A 165 kg robot drives on two endless tracks, over floors, stair edges, mud and snow.

- Front drive wheel: 28 pockets at 25 mm pitch, each 14 wide and 50 long across the middle, with a round bottom centred 4 inside the pitch line. Its rim lies 2 inside the pitch line.
- Rear idler: rim also 2 inside the pitch line, at a pitch radius of 99.5, with a plain groove 50 wide in its middle and 11.5 deep from the pitch line.
- Wheel centres: 656.
- An endless aramid cord ply, 1,975 long, 112 wide and 1.2 thick, good for 400 N per mm of width, lies on the pitch line and takes the pull. It must be held in place while the track is formed, and no cord may lie bare at the edges.
- The hull's wall is 64 from the track's middle.
- Peak pull: 1.17 kN a track.
- Quantity: 80 a year.

The ply's length is 79 pitches of 25 mm, so the track gets 79 lugs. I press-mould natural rubber round the ply, which is loaded to 1.17 kN of about 45 kN at 400 N/mm.

The carcass is 2 mm thick inside the pitch line and 4 mm outside. At 120 mm wide it covers the cords' edges with 4 mm of rubber and stays 4 mm off the hull.

The lugs are round bars, 12 mm across and 48 mm long, so they roll into the pockets and also steer the track in the idler's groove. If one lug took the whole pull, its 11.3 × 48 mm root would see 2.2 MPa.

Outside, 34 cleats cross the full width, 6 mm high and tapered from 12.4 to 10 mm, to catch stair edges and leave the mould.

Small 2 mm holes in both edges, at every second cleat, are left by the pins that hold the ply. The pins must touch the ply to hold it, so these 34 holes go through all 4 mm of the edge rubber. Left open, they would leave cords bare at their ends, which the brief forbids. So after moulding I clean each hole of release agent and plug it to its full 4 mm with cold-vulcanising rubber, filled from the bottom up and flush with the edge. The program shows the track as it leaves the mould, before plugging.

CAD program (CadQuery, mm):

```python
"""Main track."""

import math
import cadquery as cq

LUG_PITCH = 25
LUG_D = 12
LUG_SINK = 4
CARCASS_IN, CARCASS_OUT = 2, 4  # rubber each side of the cords
CORD_T, CORD_COVER, CORD_PIN = 1.2, 4, 2  # the cord ply, the rubber over its edges, and the mould's pins that hold it
WHEEL_TEETH, IDLER_TEETH = 28, 25
WHEEL_PITCH_R, IDLER_PITCH_R = (n * LUG_PITCH / math.tau for n in (WHEEL_TEETH, IDLER_TEETH))
MAIN_LUGS = 79
TRACK_W = 120
MAIN_LUG_W = 48
MAIN_CLEATS = 34
MAIN_CLEAT = (12, 6)


def polar(r, degrees):
    return r * math.cos(math.radians(degrees)), r * math.sin(math.radians(degrees))


def taper(big_r, small_r, centres):
    """Two circles on the x axis and their common tangents."""
    lean = math.degrees(math.asin((big_r - small_r) / centres))
    (ax, ay), (bx, by) = polar(big_r, 90 - lean), polar(small_r, 90 - lean)
    return (
        cq.Workplane("XY")
        .moveTo(ax, ay)
        .threePointArc((-big_r, 0), (ax, -ay))
        .lineTo(centres + bx, -by)
        .threePointArc((centres + small_r, 0), (centres + bx, by))
        .close()
    )


def runs(centres):
    """Half of the track in pitches (on the big wheel, straight, on the small wheel), and the straight's lean."""
    lean = math.degrees(math.asin((WHEEL_PITCH_R - IDLER_PITCH_R) / centres))
    return (90 + lean) / 360 * WHEEL_TEETH, centres * math.cos(math.radians(lean)) / LUG_PITCH, (90 - lean) / 360 * IDLER_TEETH, lean


def taut_centres():
    """The centre distance at which the loop is taut."""
    centres = MAIN_LUGS * LUG_PITCH / 3
    for _ in range(20):
        centres += (MAIN_LUGS / 2 - sum(runs(centres)[:3])) * LUG_PITCH
    return round(centres, 2)


CENTRES = taut_centres()


def along(n):
    """The place n pitches along the loop, from the big wheel's far side over the top; its x points outward."""
    big, straight, _, lean = runs(CENTRES)
    n = (n + MAIN_LUGS / 2) % MAIN_LUGS - MAIN_LUGS / 2
    way, n = math.copysign(1, n), abs(n)
    if n <= big:
        turn = 180 - 360 * n / WHEEL_TEETH
        x, y = polar(WHEEL_PITCH_R, turn)
    elif n <= big + straight:
        turn = 90 - lean
        x, y = (a + b for a, b in zip(polar(WHEEL_PITCH_R, turn), polar((n - big) * LUG_PITCH, -lean)))
    else:
        turn = 360 * (MAIN_LUGS / 2 - n) / IDLER_TEETH
        x, y = polar(IDLER_PITCH_R, turn)
        x += CENTRES
    return cq.Location(cq.Vector(x, way * y, 0), cq.Vector(0, 0, 1), way * turn)


def band(inward, outward, width):
    outer, inner = (
        taper(WHEEL_PITCH_R + t, IDLER_PITCH_R + t, CENTRES).extrude(width / 2, both=True)
        for t in (outward, -inward)
    )
    return outer.cut(inner)


def cleat_outline(cleat):
    width, height = cleat
    return [(0, -width / 2 - 1), (CARCASS_OUT + height, -width / 2 + 1), (CARCASS_OUT + height, width / 2 - 1), (0, width / 2 + 1)]


def copies(piece, places):
    return cq.Workplane("XY").pushPoints(places).eachpoint(lambda place: piece.val().moved(place))


IDLER_SLOPE = -runs(CENTRES)[3]  # the lower run lies along the hull

first = (180 + IDLER_SLOPE) / 360 * WHEEL_TEETH % 1
lug_places = [along(first + n) for n in range(MAIN_LUGS)]
cleat_places = [along((k + 0.5) * MAIN_LUGS / MAIN_CLEATS) for k in range(MAIN_CLEATS)]

# The endless layer of aramid cords on the track's pitch line
ply = band(CORD_T / 2, CORD_T / 2, TRACK_W - 2 * CORD_COVER)
lug = cq.Workplane("XY").moveTo(-LUG_SINK, 0).circle(LUG_D / 2).extrude(MAIN_LUG_W / 2, both=True)
cleat = cq.Workplane("XY").polyline(cleat_outline(MAIN_CLEAT)).close().extrude(TRACK_W / 2, both=True)

track = (
    band(CARCASS_IN, CARCASS_OUT, TRACK_W)
    .union(copies(cleat, cleat_places))
    .union(copies(lug, lug_places))
    .cut(ply)
)

# as moulded; each is then plugged flush with cold-vulcanising rubber
pin_points = [place.toTuple()[0][:2] for place in cleat_places[::2]]
for edge, depth in ((TRACK_W / 2, -CORD_COVER), (-TRACK_W / 2, CORD_COVER)):
    pins = cq.Workplane("XY", origin=(0, 0, edge)).pushPoints(pin_points).circle(CORD_PIN / 2).extrude(depth)
    track = track.cut(pins)

result = track
```
